- An oil-filled bush carries the rear of a motor's shaft, and carbon brushes run just ahead of it. This part turns with the shaft and keeps creeping oil from the commutator.
- Datum: the commutator's rear face, 10.7 mm across. Its copper bars, further forward, are 11 mm across.
- The shaft has a knurl of 5.05 mm here, ending 1.5 mm behind the datum.
- Two loose steel washers, 10 mm across with a 5.06 mm bore, follow at 1.5 mm. Rearward thrust of the shaft passes through this part to them.
- The steel boss round it narrows like a trumpet, to 12.5 mm across at 0.8 mm behind the datum and 12 mm at 1.7 mm.
- Up to 15,900 rpm; 500,000 a year.

Oil that creeps along a shaft leaves it at the largest edge it meets. So this is a disc, 11.4 mm across, wider than the copper bars: what reaches its rim flies off into the steel boss before it can reach them. At 0.8 mm thick the disc stays in the wide part of the trumpet, with about 0.5 mm of air round it.

Behind the disc a hub, 7.8 mm across, fills the rest of the 1.5 mm. The washers bear on the hub alone, and the thrust goes straight through it to the commutator.

Glass-filled nylon stands oil and is moulded in a plain two-plate tool, parted at the front face. The bore is 5 mm, so the knurl stretches it by 1%, which holds it without a key. A 0.3 mm chamfer at the front end of the bore leads it on.

CAD program (CadQuery, mm):

```python
"""Oil slinger. Throws the bush's oil off before it reaches the bars; the thrust washers bear on its hub."""

import cadquery as cq

LEAD_IN = 0.3
CORNER_R = 0.3
SLINGER_D = 11.4
SLINGER_T = 0.8
SLINGER_HUB_D = 7.8
SLINGER_L = 1.5
SLINGER_BORE = 5

bore, hub, rim = SLINGER_BORE / 2, SLINGER_HUB_D / 2, SLINGER_D / 2
slinger = (
    cq.Workplane("XZ")
    .moveTo(bore + LEAD_IN, 0)
    .lineTo(rim, 0)
    .lineTo(rim, -SLINGER_T)
    .lineTo(hub + CORNER_R, -SLINGER_T)
    .tangentArcPoint((hub, -SLINGER_T - CORNER_R), relative=False)
    .lineTo(hub, -SLINGER_L)
    .lineTo(bore, -SLINGER_L)
    .lineTo(bore, -LEAD_IN)
    .close()
    .revolve(360, (0, 0, 0), (0, 1, 0))
)

result = slinger
```
